Distance piece for the claw of a small walking robot, 1,200 a year. It keeps two 1.9 mm aluminium plates 18.2 mm apart, inner face to inner face. An M3 × 8 screw comes through each plate, on the piece's own axis.

Half of the pieces also carry the foot, a rubber sleeve with a 7 mm bore and 19 mm free length. The sleeve must not turn on the piece when the floor drags at it with 0.09 N·m, and it is pushed on by hand. The floor loads a foot with 14 N upward and 10 N sideways. We want one version for both places. Use is indoors.

A round bar with a thread in each end meets all of this, so it is turned from 6061-T6, parted off and faced to 18.2 mm; that length sets the gap between the plates.

The diameter is 8 mm. The 7 mm rubber bore is then stretched by 1 mm and grips, while the plates squeeze the sleeve's 19 mm down to 18.2. Together they should hold well over 0.09 N·m, which a twist test has to confirm. The same 8 mm leaves 2.5 mm of wall round the M3 thread.

Each thread is 7 mm deep. The screw reaches 8 - 1.9 = 6.1 mm in, so it clamps before it bottoms. A 2.5 mm core hole runs right through. Chamfers of 0.3 mm at both ends help the sleeve on.

The part in build123d (millimetres):

```python
"""Cheek spacer."""

from build123d import *

M3 = 3
M3_CORE = 2.5
LEAD_IN = 0.3
CLAW_W = 22
CHEEK_T = 1.9
SPACER_D, SPACER_L, SPACER_THREAD = 8, CLAW_W - 2 * CHEEK_T, 7

with BuildPart() as spacer:
    Cylinder(SPACER_D / 2, SPACER_L)
    chamfer(spacer.edges().filter_by(GeomType.CIRCLE), LEAD_IN)
    with Locations(Plane.XY.offset(SPACER_L / 2), -Plane.XY.offset(-SPACER_L / 2)):
        CounterBoreHole(M3_CORE / 2, M3 / 2, SPACER_THREAD)

result = spacer.part
```
